A small humanoid's trunk rolls sideways on a shaft through the top of its pelvis plate. This part carries the trunk on that shaft. Origin on the shaft's axis; y backward, z up; mm.

- Shaft: 5.94 in diameter, along y. Its thick rear end begins at y = 8.78.
- Pelvis plate: y = -18 to -15.72. Its top is a gable that would peak at z = 14 and falls at 20° to each side. A bush flange stands out to y = -19.8.
- A 20 mm hub on the shaft bears at y = -22.18. It transmits torque by two 2 mm pins at x = ±7, which reach 2 mm into this part.
- The trunk's base rests at z = 20.78, on M3 screws at x = ±20, y = -11 and -1.
- Roll: 25° either way. Stall torque: 2.42 N m.
- Two a year.

The trunk has to be held on both sides of the pelvis plate, or the shaft would carry it on one overhung end. So the part is a channel that straddles the plate: a top, a front wall and a rear wall, each wall with a reamed 6 mm bore.

It is laser-cut and bent from 2.28 mm 5052-H32. The bores are made in a jig after bending, so that they line up.

The top's underside is 18.5 mm above the axis and 51 mm wide, enough for the screws at ±20. At 25° of roll its edge still clears the gable by about 3 mm.

The front wall has the full width and runs 15 mm below the axis. It takes the hub's pins: at stall each carries 2.42 / 0.014 = 173 N on 2 x 2 mm, or 43 MPa. The rear wall only supports the shaft, so it is a rounded tab, 24 mm wide.

CAD program (build123d, mm):

```python
"""Saddle."""

import math
from build123d import *

T = 2.28
LEAD = 0.3
M3_FREE = 3.4
AXLE = 6
PIN = 2
BUSH_FLANGE = 1.8
BIG_UP = 15
BIG_EAR = 4
BIG_BOSS = (18, 2)
BIG_SEAT = BIG_UP + BIG_BOSS[1] + 0.5  # from the ears of the servo that turns the shaft to the shaft's rear end
HUB_PINS = 7
PELVIS_Y = -18
BACK_Y = 30
SADDLE_W, SADDLE_Z, SADDLE_LOW = 51, 18.5, -15
SADDLE_Y = PELVIS_Y - BUSH_FLANGE - 0.1
ROLL_EAR_Y = BACK_Y + T + BIG_EAR
SOCKET_L = 10
SADDLE_REAR = ROLL_EAR_Y - BIG_SEAT - SOCKET_L
SADDLE_HOLES = [(x, y) for x in (-20, 20) for y in (-11, -1)]
X, Y, Z = Vector(1, 0, 0), Vector(0, 1, 0), Vector(0, 0, 1)
FAR = 300


def polar(r, angle, centre=(0, 0)):
    return centre[0] + r * math.cos(math.radians(angle)), centre[1] + r * math.sin(math.radians(angle))


def outline(*corners):
    """A closed outline through corners (u, v) or (u, v, radius)."""
    points, runs = [Vector(c[0], c[1]) for c in corners], []
    for k, corner in enumerate(corners):
        p, r = points[k], corner[2] if len(corner) > 2 else 0
        back, on = (points[k - 1] - p).normalized(), (points[(k + 1) % len(points)] - p).normalized()
        half = math.radians(back.get_angle(on)) / 2
        runs.append((p + back * (r / math.tan(half)), p + (back + on).normalized() * (r / math.sin(half) - r), p + on * (r / math.tan(half))) if r else (p, p, p))
    with BuildSketch(mode=Mode.PRIVATE) as sketch:
        with BuildLine():
            for last, (start, middle, end) in zip(runs[-1:] + runs, runs):
                if (start - last[2]).length > 1e-6:
                    Line(last[2], start)
                if start != end:
                    ThreePointArc(start, middle, end)
        make_face()
    return sketch.face()


def across(axis, at):
    """The sketch plane across an axis: u, v are y, z across X; x, z across Y; x, y across Z."""
    return Plane.YZ.offset(at) if axis == X else Plane.XZ.offset(-at) if axis == Y else Plane.XY.offset(at)


def pad(axis, start, thick, face, mode=Mode.ADD):
    extrude(across(axis, start).location * face, amount=abs(thick), dir=axis * math.copysign(1, thick), mode=mode)


def bend(axis, span, centre, start, t, angle=90):
    """A bend in sheet of thickness t about a line along the axis."""
    with BuildSketch(mode=Mode.PRIVATE) as section:
        with BuildLine():
            inside, outside = CenterArc(centre, t, start, angle), CenterArc(centre, 2 * t, start, angle)
            Line(inside @ 0, outside @ 0)
            Line(inside @ 1, outside @ 1)
        make_face()
    pad(axis, span[0], span[1] - span[0], section.face())


def sink(axis, start, way, profile, points):
    """Holes of a profile (diameter, depth), from a face at start along the axis or against it."""
    section = outline(*dict.fromkeys([(0, 0), *[(d / 2, z) for d, z in profile], (0, profile[-1][1])]))
    tool = Solid.revolve(Plane.XZ.location * section, 360, Axis.Z)
    add([Plane(across(axis, start).from_local_coords(p), z_dir=axis * way).location * tool for p in points], mode=Mode.SUBTRACT)


def holes(axis, d, points, span=(-FAR, FAR)):
    """Clearance holes, pin holes and tapped holes that go through."""
    sink(axis, span[0], 1, [(d, 0), (d, span[1] - span[0])], points)


def bores(axis, d, points, start, thick):
    """Reamed holes with a lead-in at each end."""
    sink(axis, start, 1, [(d + 2 * LEAD, 0), (d, LEAD), (d, thick - LEAD), (d + 2 * LEAD, thick)], points)


CENTRE = [(0, 0)]


def pair(r, angle=90, centre=(0, 0)):
    return [polar(r, angle, centre), polar(r, angle + 180, centre)]


def symmetric(*corners):
    """An outline from its corners on the +u side, given upward."""
    return outline(*corners, *[(-c[0], *c[1:]) for c in corners[::-1] if c[0]])


half, tab, front, rear, high = SADDLE_W / 2, 12, SADDLE_Y + T, SADDLE_REAR - 2 * T, SADDLE_Z - T
with BuildPart() as part:
    pad(Z, SADDLE_Z, T, symmetric((half, front), (half, rear - 1.5, 2), (tab, rear - 1.5), (tab, rear)))
    bend(X, (-half, half), (front, high), 90, T)
    pad(Y, SADDLE_Y - T, T, symmetric((half, SADDLE_LOW, 1), (half, high)))
    bend(X, (-tab, tab), (rear, high), 0, T)
    pad(Y, SADDLE_REAR - T, T, symmetric((tab, -8, 8), (tab, high)))
    for y in (SADDLE_Y - T, SADDLE_REAR - T):
        bores(Y, AXLE, CENTRE, y, T)
    holes(Y, PIN, pair(HUB_PINS, 0), (SADDLE_Y - T, SADDLE_Y))
    holes(Z, M3_FREE, SADDLE_HOLES)

result = part.part
```
